Sorbent beads of 1.7 to 2.4 mm shed dust, which must stay inside their can while gas flows through from end to end. A pad lies across each end of the bed, in a bore of 30.35 mm: one rests on a flat plug face with a 25 mm porous bronze disc, the other lies against a perforated steel screen of 29.9 mm with 1.5 mm holes. A spring presses the stack with about 15 N, the gas is dry, temperatures run from -40 to 74 °C, and 3,000 pads are used a year.

Polyester felt lets gas through over its whole face and catches dust in its depth. It also gives a little under the beads, so they bed into it instead of grinding on metal.

The likely leak is round the edge. The pad is therefore cut to 31 mm, 0.65 mm over the bore, and its rim presses on the wall all round. Felt takes up that excess without buckling. It is 2 mm thick.

Both ends use the same plain disc, so the fitter can't mix them up or put one in upside down, and one steel-rule die blanks them all.

The part in CadQuery (millimetres):

```python
"""Pad. Porous polyester felt, drawn solid and at its cut size"""

import cadquery as cq

PAD_D, PAD_T = 31, 2  # cut a little over the can's bore

pad = cq.Workplane("XY").circle(PAD_D / 2).extrude(PAD_T)

result = pad
```
